We need the upper half of a clamp that holds a drone's arm tube to its centre frame. Three clamps sit along each of four arms: 480 upper halves a year.

Datum is the tube's axis, which lies level. The tube is 60 mm across and will be bonded in. It may have a 5.1 hole in its top for a 5 mm dowel driven from above. The lower half exists: its top face lies 0.5 below the axis, with M6 threads 38 to either side. A deck plate rests on your part, its underside 38 above the axis, with 6.6 holes over those threads.

Room: 94 across the tube. Along it, the next clamp's centre is only 28 away.

At full thrust the tube pushes up with 1.6 kN on each of the two outer clamps, if they share evenly. The place is dry, under a shell, with vibration at 45 to 60 Hz.

The cap must press the tube down, seat the deck and pass two bolts. I mill it from 6061-T6 as one open profile, 92 wide and 18 along the tube, which leaves 10 mm to the next clamp.

- **Bore:** 60.1, which leaves 0.05 all round for the adhesive.
- **Split:** the lower face stops 0.5 above the axis. With the other half that makes a gap of 1 mm, so the bolts grip the tube and not the two halves.
- **Height:** the top is flat at 38, and about 8 mm of metal stays over the tube.
- **Bolts:** two 6.6 holes, 76 apart. Each M6 takes 0.8 kN, about 40 MPa in its thread.
- **Dowel:** a 5 mm hole on the centreline holds the pin by a press fit. Every cap has it, so one piece serves all three places.

The place is dry, so the part stays bare.

CAD program (CadQuery, mm):

```python
"""Clamp cap. The tube's axis is z, and y points up."""

import cadquery as cq

CLEAR = {3: 3.4, 4: 4.5, 5: 5.5, 6: 6.6, 8: 9, 10: 11}  # ISO 273 clearance holes
CLAMP_W = 92
CLAMP_H = 38
CLAMP_T = 18
CLAMP_SPLIT = 0.5
CLAMP_BOLTS = 76
DOWEL_D = 5
SPAR_BOND = 0.05
SPAR_D = 60


def clamp_blank():
    bore = cq.Workplane("XY").circle(SPAR_D / 2 + SPAR_BOND).extrude(CLAMP_T, both=True)
    return (
        cq.Workplane("XY")
        .center(0, (CLAMP_H + CLAMP_SPLIT) / 2)
        .rect(CLAMP_W, CLAMP_H - CLAMP_SPLIT)
        .extrude(CLAMP_T / 2, both=True)
        .cut(bore)
    )


cap = (
    clamp_blank()
    .copyWorkplane(cq.Workplane("ZX", origin=(0, CLAMP_H, 0)))
    .pushPoints([(0, -CLAMP_BOLTS / 2), (0, CLAMP_BOLTS / 2)])
    .hole(CLEAR[6])
    .pushPoints([(0, 0)])
    .hole(DOWEL_D)
)

result = cap
```
